Four control surfaces on a drone, two on the wings and two on the fins, each turn on one removable pin. 80 pins a year.

Datum: outer end face of the wing or fin; distances inward along the hinge line, mm.
- Brass bushes, bore 2.03, 5 long, in pairs with a 1 mm gap, one half fixed and one half moving. The outermost starts 15 in, the innermost ends 397 in.
- Between them the bore is 2.4. It ends 401.5 in.
- The nylon round it shrinks by about 1.3 over that length in frost.
- At the end face, a space 2.4 deep and 2.6 wide is free for 13 forward of the axis. It is 5.4 deep within 4 of the axis. A removable plate closes it.
- Load: up to 29 N from the control linkage; ±25° of motion.
- Must come out by hand for repairs. Outdoors, wet.

The bushes settle the diameter: 2 mm wire in a 2.03 bore leaves 0.03, close enough to keep the surface from rattling. Stainless steel 304 stands the rain and can be bought as wire.

Each pair of bushes is only 1 apart, so the pin works in shear: 29 N over 3.14 mm² is 9 MPa.

Overall it is 399 long. Set 0.2 under the end face, it passes the innermost bush by 2.2, 1.7 of it at full diameter, and stops 2.3 short of the bore's end, more than the 1.3 that the nylon shrinks.

The outer end is bent square and reaches 11 to the side, with a bend radius of 3. This leg lies in the free space at the end face, where the plate shuts it in: the pin can neither creep out nor turn. With the plate off, the leg still lies 0.2 below the face with only 0.3 free on each side, too little for fingers or pliers. A small screwdriver in the 2 free ahead of the leg's end levers it out first; then they can grip it and draw the pin.

In the 2.4 bore the inner end can lie 0.2 off the axis, but a 2.03 bush lets a square-cut end in only within 0.015, so it would catch on the bushes' faces. Both ends therefore have a chamfer of 0.5: the inner one leads the pin in from up to 0.5 off the axis, the outer one lets the screwdriver under the leg. One bend, a cut and two chamfers then make the whole part.

The part in FreeCAD (millimetres):

```python
"""Hinge rod. z runs inward along the hinge line from the rod's outer end, which lies 0.2 inside the end face; x points forward, along the leg."""

import FreeCAD as App
import Part
from FreeCAD import Vector

HINGE_ROD_D = 2
HINGE_ROD_L = 399
HINGE_HOOK, HINGE_BEND = 11, 3  # the rod's bent end lies under the tip's plate, and is the grip to draw it
HINGE_ROD_CHAMFER = 0.5  # leads the rod into its bushes, and a screwdriver under its leg
PORT = Vector(1, 0, 0)


def make_hinge_rod():
    radius = HINGE_ROD_D / 2
    bend_start = Vector(HINGE_BEND, 0, radius)
    bend_centre = Vector(HINGE_BEND, 0, radius + HINGE_BEND)
    bend_end = Vector(0, 0, radius + HINGE_BEND)

    leg = Part.makeCylinder(radius, HINGE_HOOK - HINGE_BEND, bend_start, PORT)
    profile = Part.Face(Part.Wire(Part.makeCircle(radius, bend_start, -PORT)))
    bend = profile.revolve(bend_centre, Vector(0, 1, 0), 90)
    shank = Part.makeCylinder(radius, HINGE_ROD_L - bend_end.z, bend_end)
    rod = leg.fuse([bend, shank]).removeSplitter()

    ends = [e for e in rod.Edges
            if e.CenterOfMass.x > HINGE_HOOK - 0.001 or e.CenterOfMass.z > HINGE_ROD_L - 0.001]
    return rod.makeChamfer(HINGE_ROD_CHAMFER, ends)  # the leg's end and the inner end


result = make_hinge_rod()
Part.show(result)
```
